Four power cores enter a motor through a slot in its flat top face, under a screwed-on box. Seal the box and the slot to IP67. Datum: x from the motor's flange, negative to the rear; y across from the axis; z = 0 the top face.

- Slot: centre x = −84, 10.2 mm across and 4 mm along the shaft, with raw metal edges.
- Cores: four in a row across, 1.9 mm each at 2 mm pitch. Potting compound is poured round them afterwards and must not run into the motor.
- Box: its rim encloses 22.7 x 20.2 mm, from x = −87.1 to −64.4. Its ledge stops 1.15 mm above the face. The lead enters through an arch in the front wall, 10 mm wide at its foot, where a rubber grommet takes the ledge's place and presses on the seal.
- Two M2.5 screws pass at x = −78.3, y = ±7.5. Their threads open into the motor; nylon sealing washers under their heads keep water out of them.
- A crimp ring 9.8 mm across and 4 mm long lies along x, centred at x = −71.5, z = 5.7.
- Oil and water splashes. 20,000 a year.

One NBR moulding can seal the box's edge, line the slot and hold the potting, and it stands oil.

The sheet is 22.5 x 20 mm, 0.1 mm inside the rim all round, and 1.5 mm thick. The ledge presses it to 1.15 mm, a squeeze of 23 %. Two 2.9 mm holes pass the screws.

A collar reaches 2 mm down into the slot. At 10.5 x 4.3 mm it is 0.3 mm larger than the slot, so it seals there, locates the pad and covers the slot's upper edge. Its opening is 8.6 x 2.4 mm: the row of cores takes 7.9 x 1.9 mm, and the compound fills the narrow rest. If the collar were open below, gaps of about 0.7 mm between the round cores and its wall would run right through it, and a thin compound would drain into the motor. So a floor 0.8 mm thick closes it, with a 1.7 mm hole for each core. The holes are 0.2 mm tight and grip the cores, which are threaded through them one by one, and 0.3 mm of rubber is left between neighbouring holes. The compound stands 2.7 mm deep on this floor.

The crimp ring's underside lies at z = 0.8, below the pad's surface. A pocket 4.4 mm long and 6.8 mm wide, with its floor at 0.8 mm, gives the ring a bed and leaves the rubber unbroken beneath it.

The model, in build123d:

```python
"""Power pad."""

from build123d import *

CLEAR = {2: 2.4, 2.5: 2.9, 3: 3.4}
BOX_WALL = 2.2
BOX_RIM = 0.9
BOX_CORNER_R = 1.2
PAD_T = 1.5
PAD_COLLAR, PAD_COLLAR_H, PAD_COLLAR_TIGHT = 0.8, 2, 0.3  # lines the hole for the cores, seals in it and locates the pad
PAD_FLOOR, PAD_CORE_TIGHT = 0.8, 0.2  # closes the collar under the potting compound, and grips each core
POWER_BOX_X = (-88, -63.5)
POWER_BOX_W = 22
POWER_SCREWS = [(-78.3, -7.5), (-78.3, 7.5)]
POWER_Z = 5.7
POWER_CORE_D, POWER_CORE_PITCH = 1.9, 2
POWER_SLOT_X, POWER_SLOT = -84, (10.2, 4)
POWER_RING = (9.8, 4)
GROMMET_T = 2.4
FORK_T = 1.3
ANCHOR_PLAY = 0.1
RING_X = -(BOX_WALL + GROMMET_T + FORK_T + ANCHOR_PLAY)  # the ring's front, from the box's face
ON_FLOOR = (Align.CENTER, Align.CENTER, Align.MIN)


def outline(points, plane=Plane.XY):
    """A polygon; a third number rounds that corner."""
    area = sum(a[0] * b[1] - b[0] * a[1] for a, b in zip(points, [*points[1:], points[0]]))
    with BuildSketch() as sketch:
        Polygon(*[p[:2] for p in (points if area > 0 else points[::-1])], align=None)
        for p in points:
            if len(p) > 2:
                fillet(sketch.vertices().sort_by_distance((*p[:2], 0))[0], p[2])
    return plane * sketch.sketch


def box_outline(corners, inset=0):
    with BuildSketch() as plan:
        add(outline(corners))
        if inset:
            offset(amount=-inset, kind=Kind.INTERSECTION)
        fillet(plan.vertices(), BOX_CORNER_R if inset <= 0 else 0.6)
    return plan.sketch


POWER_BOX = [(x, y * POWER_BOX_W / 2) for x, y in ((POWER_BOX_X[0], -1), (POWER_BOX_X[1], -1), (POWER_BOX_X[1], 1), (POWER_BOX_X[0], 1))]
POWER_EXIT = Location((POWER_BOX_X[1], 0))  # a lead's frame: on the box's face, with x outward

with BuildPart() as pad:
    with BuildSketch():
        add(box_outline(POWER_BOX, BOX_RIM + 0.1))
        with Locations(*POWER_SCREWS):
            Circle(CLEAR[2.5] / 2, mode=Mode.SUBTRACT)
    extrude(amount=PAD_T)
    with Locations(POWER_EXIT * Location((RING_X - POWER_RING[1] / 2, 0, POWER_Z - POWER_RING[0] / 2))):  # a bed for the crimp ring
        Box(POWER_RING[1] + 0.4, POWER_RING[0] - 3, PAD_T, align=ON_FLOOR, mode=Mode.SUBTRACT)
    for inset, floor, mode in ((-PAD_COLLAR_TIGHT, 0, Mode.ADD), (2 * PAD_COLLAR, PAD_FLOOR, Mode.SUBTRACT)):
        with BuildSketch(Plane.XY.offset(floor - PAD_COLLAR_H)):
            with Locations((POWER_SLOT_X, 0)):
                SlotOverall(POWER_SLOT[0] - inset, POWER_SLOT[1] - inset, rotation=90)
        extrude(amount=PAD_COLLAR_H + PAD_T, mode=mode)
    with Locations(*[(POWER_SLOT_X, (k - 1.5) * POWER_CORE_PITCH, -PAD_COLLAR_H) for k in range(4)]):  # the cores' holes in the floor
        Cylinder((POWER_CORE_D - PAD_CORE_TIGHT) / 2, PAD_COLLAR_H, align=ON_FLOOR, mode=Mode.SUBTRACT)

result = pad.part
```
